The last gear of a small gearmotor is also the shaft that carries a robot's road wheel. Heights are from its underside. A glass-filled nylon pinion, 8 teeth, module 0.4, 4.15 mm over the tips and 25 degrees, drives it 22:8 at 6.2 mm centres, up to height 3.95. The cover's roof is at 4.05, with a 5 mm bearing bore through it up to 5.65. The wheel's socket fits a 21-tooth spline, 4.8 mm over the tips and 4.3 at the roots, from 6.15 up to an end face at 9.15. A 2 mm tapping screw holds the wheel and enters 4.3 mm. From below, a hardened 1.2 mm pin is pressed in as the shaft's inner end, its top at 3.55. Held at stall the gear takes 0.15 N m; a side shove adds 150 N mm of bending. Per year: 20,000.

Gear, bearing neck and wheel spline are one acetal moulding, so there is no joint between the teeth and the spline. Acetal runs dry or greased in the cover and pairs with the nylon pinion.

The 22-tooth gear is 3.8 mm thick. Stall puts 0.15 N m / 4.55 mm = 33 N on its teeth, an estimated 52 MPa on a single tip against a yield of 65. At the spline's roots the side shove bends the neck to about 20 MPa.

The neck is 4.9 mm, 0.1 under its bore. A 7 mm shoulder at 3.95 runs under the roof and keeps the shaft in.

The pin's blind bore is 1.15 mm, a 0.05 mm press, since acetal gives on so small a pin. Its floor sets the pin's depth. The screw's 1.6 mm pilot is 4.8 deep and leaves 0.8 mm of solid plastic above the pin. The gate breaks off in a pocket under the gear.

The model, in CadQuery:

```python
"""Output gear. The output pin is pressed into it on the bench, to the floor of its bore; the two make one shaft, which runs in the top cover and in the shaft carrier."""

import math
import cadquery as cq

LEAD_IN = 0.3
SPLINE_TOP = 30
OUTPUT_GRIP = 0.05  # of the output gear on its pin; a thick acetal hub takes 5% on so small a pin
PIN_X, MOTOR_X = 6.2, 11.6  # the gear pin's and the motor's axis
PIN_D = 1.2
OUTPUT_PIN_TOP = 24.4
SPLINE_D, SPLINE_ROOT, SPLINE_TEETH, SPLINE_L = 4.8, 4.3, 21, 3.2  # micro servo spline of 21 teeth
JOURNAL_D, JOURNAL_PLAY, SHOULDER_D = 5, 0.1, 7
WHEEL_SCREW_PILOT, WHEEL_SCREW_DEPTH = 1.6, 4.8
STAGES = [(0.2, 9, 46, 0.7, 2.4, 9.2), (0.3, 9, 33, 0.33, 3.45, 10.1), (0.3, 10, 32, 0.35, 3.7, 9.85), (0.4, 8, 22, 0.22, 4.15, 9.85)]
PRESSURE_ANGLE, TIP_ROOM, BACKLASH = 25, 0.07, 0.04
OUTPUT_GEAR = (20.85, 24.65, 24.8)
GATE_R = 2.8  # from the axis; a pocket under each wheel hides the stub of its pin gate
THICK_GATE = (1.2, 1.8, 0.6)
CENTRES = [MOTOR_X - PIN_X, PIN_X, PIN_X, PIN_X]


def polar(radius, degrees):
    return (radius * math.cos(math.radians(degrees)), radius * math.sin(math.radians(degrees)))


def involute(angle):
    return math.tan(angle) - angle


def teeth(number, pinion):
    """The involute outline of a stage's pinion or wheel, with full round roots and a tooth on +x. The wheel's shift is what leaves the backlash."""
    (module, small, large, shift, *tips), centres, angle = STAGES[number], CENTRES[number], math.radians(PRESSURE_ANGLE)
    working = math.acos(module * (small + large) / 2 * math.cos(angle) / centres)
    shifts = ((involute(working) - involute(angle)) * (small + large) - BACKLASH / module) / (2 * math.tan(angle))
    count, shift, (own, mate) = (small, shift, tips) if pinion else (large, shifts - shift, tips[::-1])
    base, tip, root = module * count / 2 * math.cos(angle), own / 2, centres - mate / 2 - TIP_ROOM

    def slope(radius):
        return math.acos(min(base / radius, 1))

    def half(radius):
        return math.degrees((math.pi / 2 + 2 * shift * math.tan(angle)) / count + involute(angle) - involute(slope(radius)))

    foot = root
    for _ in range(5):  # where the root's arc meets the flank
        gap = math.radians(180 / count - half(foot))
        foot = root + foot * gap * math.tan(math.pi / 4 - (slope(foot) + gap) / 2)
    start = max(base, foot)
    radii = [start + (tip - start) * (k / 5) ** 1.5 for k in range(6)]
    gear = cq.Workplane("XY").moveTo(*polar(foot, -half(foot)))
    for k in range(count):
        at, then = 360 * k / count, 360 * (k + 1) / count
        if foot < base:
            gear = gear.lineTo(*polar(base, at - half(base)))
        gear = (
            gear.spline([polar(r, at - half(r)) for r in radii[1:]], includeCurrent=True)
            .lineTo(*polar(tip, at + half(tip)))
            .spline([polar(r, at + half(r)) for r in radii[-2::-1]], includeCurrent=True)
        )
        if foot < base:
            gear = gear.lineTo(*polar(foot, at + half(base)))
        gear = gear.threePointArc(polar(root, (at + then) / 2), polar(foot, then - half(foot)))
    return gear.close()


def bore(d, depth, lead_in=LEAD_IN):
    """What a bore takes away, from its chamfered mouth at z = 0 upward."""
    return (
        cq.Workplane("XZ")
        .polyline([(0, 0), (d / 2 + lead_in, 0), (d / 2, lead_in), (d / 2, depth), (0, depth)])
        .close()
        .revolve(360, (0, 0), (0, 1))
    )


def spline():
    step = 360 / SPLINE_TEETH
    corners = [(SPLINE_ROOT, -0.38), (SPLINE_D, -0.12), (SPLINE_D, 0.12), (SPLINE_ROOT, 0.38)]  # diameter, share of a pitch
    return cq.Workplane("XY").polyline([polar(d / 2, (k + share) * step) for k in range(SPLINE_TEETH) for d, share in corners]).close()


face, shoulder, top = (z - OUTPUT_GEAR[0] for z in (*OUTPUT_GEAR[1:], SPLINE_TOP))
chamfer = (
    cq.Workplane("XZ")
    .polyline([(SPLINE_D / 2 - LEAD_IN, top), (SPLINE_D / 2 + LEAD_IN, top - 2 * LEAD_IN), (SPLINE_D / 2 + LEAD_IN, top)])
    .close()
    .revolve(360, (0, 0), (0, 1))
)
gear = (
    spline().extrude(top)
    .cut(chamfer)
    .union(cq.Workplane("XY").circle((JOURNAL_D - JOURNAL_PLAY) / 2).extrude(top - SPLINE_L))
    .union(cq.Workplane("XY").circle(SHOULDER_D / 2).extrude(shoulder))
    .union(teeth(3, False).extrude(face))
    .cut(bore(PIN_D - OUTPUT_GRIP, OUTPUT_PIN_TOP - OUTPUT_GEAR[0]))
    .cut(cq.Workplane("XY").center(GATE_R, 0).circle(THICK_GATE[1] / 2).extrude(THICK_GATE[2]))
    .cut(bore(WHEEL_SCREW_PILOT, WHEEL_SCREW_DEPTH).rotate((0, 0, 0), (1, 0, 0), 180).translate((0, 0, top)))
)

result = gear
```
